Under the rotor of a mini centrifuge, the motor pokes up through the floor of a spill bowl. This piece covers it and keeps drips out.

Heights are from the bowl's floor, radii from the rotor axis, in millimetres:
- a ring on the floor, outer radius 25.8, 1.5 high, must end up inside the cover;
- three 2.9 x 9.5 screws come up through the 2.5 floor at radius 20.5, at 30, 150 and 270 degrees;
- below the cover: motor bracket 9.8 high, with 15-wide legs to radius 16.5 midway between those screws; screw heads to radius 10.5, height 11.9;
- a hub 10 across passes up through the middle;
- bracket and hub sway 1.5;
- the rotor's sleeve, 15.2 across, ends at height 19 and can sink 1 when pushed on;
- sample tubes sweep past outside radius 38 near the floor and radius 27 at height 18.

Make 20,000 a year.

Drips run down the rotor's sleeve, so the hole for the hub is the place to protect. It is 13 mm across, which gives the hub its 1.5 mm of sway. A lip 1.5 mm high surrounds it. At its top the lip is 14.2 mm across, narrower than the sleeve, so drops fall outside it, on to the cover's level top, where the lip keeps them from the hole until they are wiped off. The lip ends at 17 mm, 2 mm under the sleeve, and stays clear by 1 mm when the rotor sinks.

The cone has 2 mm walls. Its ceiling, at 13.5 mm, leaves 1.6 mm over the screw heads. The foot has a bore of radius 26 that fits round the floor's ring, and a flange out to radius 30, well inside the tubes' path.

Three bosses, 6 mm across with 2.3 mm pilots, take the screws from below, so no screw hole faces the spills. All of it draws straight from a two-part mould, in ABS.

The part in OpenSCAD (millimetres):

```openscad
// Motor cover.

$fn = 96;

CORE_DRAFT = 0.6;
BOWL_Z = 56;
BOSS_D = 6;
PILOT_D = 2.3;
COVER_R = 30;
COVER_FOOT_R = 28;
COVER_TOP_R = 22;
COVER_Z = 71.5;
COVER_WALL = 2;
COVER_SCREW_R = 20.5;
DAM_R = 26;
LIP_H = 1.5;
SWAY = 1.5;  // the room that the drive has to move in
ARMS = [90, 210, 330];
HUB_R = 5;

eps = 0.01;

function polar(r, angle) = [r * cos(angle), r * sin(angle)];

COVER_SCREWS = [for (angle = ARMS) polar(COVER_SCREW_R, angle + 180)];

function unit(v) = v / norm(v);

// Points of the arc that rounds corner p between its neighbours a and b
function fillet(a, p, b, radius, steps = 16) =
    let (
        u = unit(a - p),
        v = unit(b - p),
        half = acos(u * v) / 2,
        centre = p + unit(u + v) * radius / sin(half),
        from = p + u * radius / tan(half) - centre,
        start = atan2(from.y, from.x),
        sweep = sign(cross(v, u)) * (180 - 2 * half)
    )
    [for (i = [0 : steps]) centre + polar(radius, start + sweep * i / steps)];

// A closed outline; a third number rounds that corner.
module profile(corners) {
    n = len(corners);
    points = [for (corner = corners) [corner[0], corner[1]]];
    polygon([
        for (i = [0 : n - 1])
            each len(corners[i]) == 3
                ? fillet(points[(i + n - 1) % n], points[i], points[(i + 1) % n], corners[i][2])
                : [points[i]]
    ]);
}

module motor_cover() {
    high = COVER_Z - BOWL_Z;
    ceiling = high - COVER_WALL;
    hole = HUB_R + SWAY;

    difference() {
        union() {
            rotate_extrude($fn = 192)
                profile([
                    [hole, ceiling], [COVER_TOP_R - 1.3, ceiling, 0.8], [DAM_R - 0.1, COVER_WALL], [DAM_R, 0],  // hollow
                    [COVER_R, 0], [COVER_R - 0.1, COVER_WALL, 0.8], [COVER_FOOT_R, COVER_WALL, 1], [COVER_TOP_R, high, 1],
                    [hole + 2, high], [hole + 0.6, high + LIP_H], [hole + 0.1, high + LIP_H]  // a lip under the rotor's sleeve sheds drips
                ]);

            // Three bosses
            intersection() {
                cylinder(h = ceiling + 0.5, r1 = COVER_FOOT_R, r2 = COVER_TOP_R - 0.5, $fn = 192);
                for (screw = COVER_SCREWS)
                    translate(screw)
                        cylinder(h = high, r1 = BOSS_D / 2, r2 = BOSS_D / 2 + 0.2);
            }
        }

        for (screw = COVER_SCREWS)
            translate([screw.x, screw.y, -eps])
                cylinder(h = ceiling - 1 + eps, r1 = PILOT_D / 2, r2 = PILOT_D / 2 - ceiling * tan(CORE_DRAFT));
    }
}

motor_cover();
```
